- Joins two parallel beam members to the end of a swinging shaft. 300 needed a year.
- Datum: shaft axis and the bracket's rear face; forward positive, in mm.
- Shaft: 35 across, from 0 to 74; a collar behind it takes the rear face. Key 10 × 8 × 56 on top, middle at 37, standing 3 out of the shaft.
- Members: 52 high, inner faces 104 to each side. Each brings M6 screws at 12 and 46, 17 above and below the axis, and 6 mm dowels at 8 and 38 on the axis.
- A tie-down lug sits on top, one M5 at 31 forward, 94 to the left.
- A bearing cap lies 1 mm behind the rear face.
- Loads: 150 N m pitching, 200 N m about the shaft at each stop.
- It must come off the shaft for repair.

The bracket must pass 200 N m from shaft to beams without play, yet come off again. A key alone would work loose under stops in both directions, so the hub is also slit and clamped by an M10 screw in an ear below it. On the key's 46 mm straight length, 3 mm high, the full torque would press with 11.4 kN / 138 mm² = 83 MPa. That is safe in 6061-T6 even without the clamp's help.

It is milled from 6061 plate: the faces for the members must be parallel to each other and to the bore, and 300 a year does not call for a casting.

The hub is 72 mm across and uses the full 74 mm of shaft. The bar is 50 mm high, just under the members. Pockets from the rear, 44 mm deep, leave a 10 mm front web and 22 mm end blocks, which hold the M6 threads and the dowels. The slit is 2 mm wide and lies opposite the keyway.

The model, in FreeCAD:

```python
"""Root bracket. The shaft's axis is X, which points backward; the rear face lies at x = -54, y points right and z up."""

import math
import FreeCAD as App
import Part
from FreeCAD import Vector

X, Y, Z = Vector(1, 0, 0), Vector(0, 1, 0), Vector(0, 0, 1)
SIDES = (-1, 1)
PRESS = 0.02  # holes for dowels and small bearings are this much tight
POINT = math.tan(math.radians(20))  # a 140 degree drill's point, per mm of radius
PITCH = {3: 0.5, 4: 0.7, 5: 0.8, 6: 1, 8: 1.25, 10: 1.5, 12: 1.75}
CLEAR = {3: 3.4, 4: 4.5, 5: 5.5, 6: 6.6, 8: 9, 10: 11, 12: 14}
SINK = {3: 6.5, 4: 8, 5: 10, 6: 11, 8: 15, 10: 18}
BEARING = (35, 72, 17)  # 6207
LEVER_X = (79, 128)
SHAFT_X = (-128, LEVER_X[1])
ROOT_KEY = (10, 8, 56, -91)
SLIT = 2
BEAM_X = (-808, -54)
BEAM_Y = 104
BEAM_SCREW_X, BEAM_SCREW_Z = (-798, -100, -66), 17
BEAM_DOWEL_X = (-92, -62)
DOWEL = 6
ROOT_X, ROOT_H, ROOT_HUB_D = (-108, BEAM_X[1]), 50, 72
ROOT_LUG_X, ROOT_LUG_W, ROOT_SCREW = (-122, -90), 52, (-106, -45)
LUG_AT = (-85, -94)


def around(middle, size):
    return middle - size / 2, middle + size / 2


def length(span):
    return span[1] - span[0]


def block(xs, ys, zs):
    return Part.makeBox(length(xs), length(ys), length(zs), Vector(xs[0], ys[0], zs[0]))


def pegs(points, way, d, height, tip=None):
    """Cylinders from each point along way, or cones that end at the diameter tip."""
    if tip is None:
        return [Part.makeCylinder(d / 2, height, Vector(p), way) for p in points]
    return [Part.makeCone(d / 2, tip / 2, height, Vector(p), way) for p in points]


def moved(points, way, distance):
    return [Vector(p) + way * distance for p in points]


def drilled(points, way, d, depth):
    """Blind holes that end in the drill's point."""
    return pegs(points, way, d, depth) + pegs(moved(points, way, depth), way, d, d / 2 * POINT, tip=0)


def tap_drill(size):
    return round(size - PITCH[size] + 0.001, 1)


def tapped(points, way, size, depth):
    """Blind threads, drilled three pitches deeper."""
    return drilled(points, way, tap_drill(size), depth + 3 * PITCH[size]) + pegs(points, way, size, depth)


def sunk(points, way, size, sink, depth):
    """Counterbored clearance holes for socket screws."""
    return pegs(points, way, CLEAR[size], depth) + pegs(points, way, SINK[size], sink)


def key_seat(key, d):
    """How far from the axis the keyway's floor lies in a shaft, and its roof in a hub (DIN 6885)."""
    return d / 2 - key[1] + 3, d / 2 + 3.3


def bend(centre, start, end):
    """Three points of the short arc about centre from start to end."""
    radius = (start - centre).Length
    return [start, centre + ((start - centre) + (end - centre)).normalize() * radius, end]


def flipped(lines, y=1, z=1):
    return [[Vector(p.x, p.y * y, p.z * z) for p in line] for line in lines]


def prism(xs, lines):
    """The outline of lines (two points) and arcs (three points) in the YZ plane, extruded over xs."""
    edges = [(Part.Arc(*p) if len(p) == 3 else Part.LineSegment(*p)).toShape() for p in lines]
    face = Part.Face(Part.Wire(Part.sortEdges(edges)[0]))
    face.translate(X * xs[0])
    return face.extrude(X * length(xs))


hub, lug, half = ROOT_HUB_D / 2, ROOT_LUG_W / 2, ROOT_H / 2
bottom = ROOT_SCREW[1] - 15

# fillets of 12 between the hub and the bar, and between the hub and the lug
centre = Vector(0, math.sqrt((hub + 12) ** 2 - (half + 12) ** 2), half + 12)
bar_fillet = bend(centre, centre * (hub / (hub + 12)), Vector(0, centre.y, half))
centre = Vector(0, lug + 12, -math.sqrt((hub + 12) ** 2 - (lug + 12) ** 2))
ear_fillet = bend(centre, centre * (hub / (hub + 12)), Vector(0, lug, centre.z))
lug_fillet = bend(Vector(0, lug + 12, -half - 12), Vector(0, lug + 12, -half), Vector(0, lug, -half - 12))
lug_corner = bend(Vector(0, lug - 4, bottom + 4), Vector(0, lug, bottom + 4), Vector(0, lug - 4, bottom))
lug_bottom = [Vector(0, 4 - lug, bottom), Vector(0, lug - 4, bottom)]


def hub_arc(end):
    """The hub's arc over the top to end, from the same place on the other side."""
    return [Vector(0, -end.y, end.z), Vector(0, 0, hub), end]


# bar
bar_top = [bar_fillet, [bar_fillet[2], Vector(0, BEAM_Y, half)]]
bar_end = [[Vector(0, BEAM_Y, half), Vector(0, BEAM_Y, -half)]]
right = bar_top + flipped(bar_top, z=-1) + bar_end
top = [hub_arc(bar_fillet[0])]
bar = prism((ROOT_LUG_X[1], ROOT_X[1]), right + flipped(right, y=-1) + top + flipped(top, z=-1))

# bar with the lug
right = bar_top + bar_end + [
    [Vector(0, BEAM_Y, -half), lug_fillet[0]],
    lug_fillet,
    [lug_fillet[2], lug_corner[0]],
    lug_corner,
]
middle = prism((ROOT_X[0], ROOT_LUG_X[1]), right + flipped(right, y=-1) + top + [lug_bottom])

# hub with the lug
right = [ear_fillet, [ear_fillet[2], lug_corner[0]], lug_corner]
ear = prism((ROOT_LUG_X[0], ROOT_X[0]), right + flipped(right, y=-1) + [hub_arc(ear_fillet[0]), lug_bottom])

# the hub's seam is turned down into the slit
nose = Part.makeCylinder(hub, ROOT_LUG_X[0] - SHAFT_X[0], Vector(SHAFT_X[0], 0, 0), X).rotated(Vector(), X, 180)

along = (SHAFT_X[0], ROOT_X[1])
root = bar.multiFuse([middle, ear, nose])
root = root.cut(block(along, around(0, SLIT), (-ROOT_HUB_D, 0))).removeSplitter()

cuts = []
pocket_x = (ROOT_X[0] + 10, ROOT_X[1])
for side in SIDES:  # pockets
    ys = sorted((side * (hub + 4), side * (BEAM_Y - 22)))
    pocket = block(pocket_x, ys, around(0, ROOT_H - 16))
    cuts.append(pocket.makeFillet(9, [e for e in pocket.Edges if abs(e.Length - length(pocket_x)) < 0.01]))
cuts += pegs([(SHAFT_X[0], 0, 0)], X, BEARING[0], length(along))
cuts += pegs([(ROOT_X[1], 0, 0)], -X, BEARING[0] + 2, 1, tip=BEARING[0])
cuts.append(block(along, around(0, ROOT_KEY[0]), (0, key_seat(ROOT_KEY, BEARING[0])[1])))
cuts += sunk([(ROOT_SCREW[0], -lug - 1, ROOT_SCREW[1])], Y, 10, 10, lug + 1)
cuts += pegs([(ROOT_SCREW[0], 0, ROOT_SCREW[1])], Y, 10, lug)
for side in SIDES:
    cuts += tapped([(x, side * BEAM_Y, s * BEAM_SCREW_Z) for x in BEAM_SCREW_X[1:] for s in SIDES], Y * -side, 6, 14)
    cuts += pegs([(x, side * BEAM_Y, 0) for x in BEAM_DOWEL_X], Y * -side, DOWEL - PRESS, 24)
cuts += tapped([(*LUG_AT, half)], -Z, 5, 8)
for tool in cuts:
    root = root.cut(tool)

result = root
Part.show(result)
```
